- Keeps a switch magnet on an air piston and passes the piston's push to the rod. Datum: the piston's flat top face, z = 0, rod upward.
- Magnet: brittle bonded-ferrite ring 31 × 25 × 3 mm, lying on the datum.
- Rod: 11.95 mm pilot through the middle, 15.93 mm shoulder above it. A bolt pulls shoulder and piston together with about 4.2 kN.
- Push through the joint: 804 N.
- At the top of the stroke this piece lands on a rubber ring, 21.6 to 30 mm in diameter, 2 mm thick. A 21 mm neck inside the ring stands 4.5 mm from the same face, and the rubber may give 1.2 mm.
- Switches outside the barrel must sense the magnet.
- Every millimetre of height lengthens the cylinder. Yearly need: 1,500.

Two things shape this piece: the bolt's pull must bypass the magnet, and a long neck must have somewhere to go. A cup does both.

Its hub is 24.8 mm across and 3.2 mm high, 0.2 mm taller than the magnet. The hub takes the clamping, and the 2 mm flange above only traps the ring. The flange matches the magnet's 31 mm and lands on the rubber.

The well is 21.6 mm wide and 3.7 mm deep: the neck stands 2.5 mm proud of the rubber, plus 1.2 mm of give. The rod's shoulder sits on the well's floor, so the depth costs no extra length. The floor is 1.5 mm thick. Under the shoulder, 4.2 kN on about 75 mm² is 56 MPa, which 6061-T6 carries.

Aluminium also leaves the magnet's field alone. Hub, rim and 12 mm bore are turned in one chucking; the flange face and well follow, held by the hub.

CAD program (build123d, mm):

```python
"""Magnet retainer. A cup: its floor is clamped between rod and piston, its hub carries the magnet and its flange meets the cushion."""

from build123d import *

STROKE = 25
LEAD_IN = 0.3  # chamfer at the mouths of holes and the ends of spigots
BODY_H = 59.5
RECESS_DEPTH = 8.4
RING_EDGE = 2.6
RING_GROOVE_W = 1.6
FLANGE_H = RECESS_DEPTH - RING_EDGE - RING_GROOVE_W
BOSS_H = 3.9
NECK_D = 21
ROD_SEAL_GROOVE_W = 3
ROD_SEAL_LAND = 0.8
BUSH_L = 8
CUSHION_H = 2
CUSHION_TRAVEL = 1.2  # that a cushion may give before metal meets metal
PISTON_H = 8.5
WELL_D = NECK_D + 0.6
MAGNET_OD, MAGNET_ID, MAGNET_H = 31, 25, 3
HUB_D, HUB_H = MAGNET_ID - 0.2, MAGNET_H + 0.2  # of the retainer: the bolt never squeezes the magnet
PILOT_D = 12
COVER_TOP = FLANGE_H + BOSS_H
ROD_SEAL_HEEL = COVER_TOP - ROD_SEAL_LAND
BUSH_TOP = ROD_SEAL_HEEL - ROD_SEAL_GROOVE_W - ROD_SEAL_LAND
ROD_NECK_H = BUSH_L - BUSH_TOP
PISTON_STACK = BODY_H - 2 * (RECESS_DEPTH + CUSHION_H) - STROKE
RETAINER_H = PISTON_STACK - PISTON_H
RETAINER_WELL = ROD_NECK_H - CUSHION_H + CUSHION_TRAVEL
HANGING = (Align.CENTER, Align.CENTER, Align.MAX)


def turned(outline, mode=Mode.ADD):
    """Revolves a closed outline of (radius, z) about z, in the part being built."""
    with BuildSketch(Plane.XZ, mode=Mode.PRIVATE) as half:
        with BuildLine():
            Polyline(*outline, close=True)
        make_face()
    revolve(half.sketch, axis=Axis.Z, mode=mode)


hub, r, floor = HUB_D / 2, MAGNET_OD / 2, RETAINER_H - RETAINER_WELL
with BuildPart() as retainer:
    turned([(0, 0), (hub - LEAD_IN, 0), (hub, LEAD_IN), (hub, HUB_H), (r, HUB_H), (r, RETAINER_H - LEAD_IN), (r - LEAD_IN, RETAINER_H), (0, RETAINER_H)])
    with Locations((0, 0, RETAINER_H)):
        CounterBoreHole(PILOT_D / 2, WELL_D / 2, RETAINER_WELL)
    for d, z in ((WELL_D, RETAINER_H), (PILOT_D, floor)):
        with Locations((0, 0, z)):
            Cone(d / 2, d / 2 + LEAD_IN, LEAD_IN, align=HANGING, mode=Mode.SUBTRACT)

result = retainer.part
```
